Please design the block that joins a still flat cable, 1.8 × 8 mm, to three moving tapes, 0.25 × 7 mm each, inside a robot joint. The cable's wires are welded crosswise to the tapes' strips, and the block must protect those welds.

The datum is the plastic floor on which the tapes slide. Above it, 7.5 mm is free up to a part that turns past, and the block stands in an 11 mm wide opening in a plastic wall. The tapes leave along one long side.

The cable arrives from below through a round-ended metal slot, 14 × 6 mm. In some places the metal begins 1 mm under the datum, in others as much as 3.8 mm under it. The block must stay in that slot without other parts, and must stop the plastic floor from turning in the metal. The tapes hardly pull. 4,800 a year, used indoors.

A soft part can seal the welds, grip the slot and spare the cable a hard edge, all in one. I mould TPE over the finished splice, at low pressure so that the welds are not pushed about, in a two-part tool.

The foot is 14.3 × 6.3 mm at the top, 0.3 mm over the slot each way. Its draft takes about 0.14 mm of that by the tip, so it still presses right down to the chamfer. It is 6.5 mm long, which leaves 2.7 mm in the metal even where that begins 3.8 mm down. A 0.6 mm chamfer starts it in the slot, so about 2.1 mm of those 2.7 mm presses.

Above the floor stands a blade of 11 × 3 mm with round ends. At 7.2 mm high it clears the turning part by 0.3 mm. A 5 mm wide grip stands out 1.5 mm from one face and holds the tapes where they leave. The room for the cable is 8.2 × 2 mm at the mouth and ends 1 mm below the floor.

The part in FreeCAD (millimetres):

```python
"""Tape end. Soft block in which each wire of a tail is welded crosswise to its strip, so that nothing is folded.

The foot (under z = 0) lines a slot in the metal and keys the plastic floor to it; the tapes leave the grip along the blade's +y face."""

import math

import FreeCAD as App
import Part
from FreeCAD import Vector

DRAFT = 0.6  # on cores and slides
RIBBON = (1.8, 8)  # the harness's tails, a flat cable that lies still: thickness and width
TAPE = (0.75, 7)  # what flexes between them, three loose laminated tapes of 0.25: thickness and width
WAY = (6, 14)  # slots that the harness's plugs pass: XT30, 10.2 x 5.2, and KK 254, 10.7 x 4.9
GROMMET_OVER = 0.3
COIL_ROOM = TAPE[1] + 0.5
COIL_PLAY = 0.3
END_FOOT, END_BLADE, END_GRIP = 6.5, (11, 3), (5, 1.5)  # the moulded block at each end of the tapes


def outline(centres, radius, z):
    """Closed wire of equal arcs about the centres, counterclockwise from the lower right, joined by lines."""
    turn = 360 / len(centres)
    arcs = [
        Part.makeCircle(radius, Vector(x, y, z), Vector(0, 0, 1), -90 + i * turn, -90 + (i + 1) * turn)
        for i, (x, y) in enumerate(centres)
    ]
    edges = []
    for arc, following in zip(arcs, arcs[1:] + arcs[:1]):
        start = arc.valueAt(arc.LastParameter)
        end = following.valueAt(following.FirstParameter)
        edges += [arc, Part.makeLine(start, end)]
    return Part.Wire(edges)


def drafted(centres, radius, z, height):
    """Solid from z over the height (down if negative), narrowing by DRAFT."""
    far_radius = radius - abs(height) * math.tan(math.radians(DRAFT))
    return Part.makeLoft([outline(centres, radius, z), outline(centres, far_radius, z + height)], True, True)


def slot(length, width, z, height):
    x = (length - width) / 2
    return drafted([(x, 0), (-x, 0)], width / 2, z, height)


def rounded_box(length, width, radius, y, z, height):
    """Drafted box with rounded corners, centred on x = 0 and starting at y."""
    x = length / 2 - radius
    low, top = y + radius, y + width - radius
    return drafted([(x, low), (x, top), (-x, top), (-x, low)], radius, z, height)


(long, thick), high = END_BLADE, COIL_ROOM - COIL_PLAY

foot = slot(WAY[1] + GROMMET_OVER, WAY[0] + GROMMET_OVER, 0, -END_FOOT)
foot = foot.makeChamfer(0.6, [e for e in foot.Edges if e.CenterOfMass.z < -END_FOOT + 0.01])
blade = slot(long, thick, 0, high)
grip = rounded_box(END_GRIP[0], thick / 2 + END_GRIP[1], 0.7, 0, 0, high)

width = RIBBON[0] + 0.2
pocket = rounded_box(RIBBON[1] + 0.2, width, 0.5, -width / 2, -END_FOOT, END_FOOT - 1)

result = foot.fuse(blade).fuse(grip).removeSplitter().cut(pocket)
Part.show(result)
```
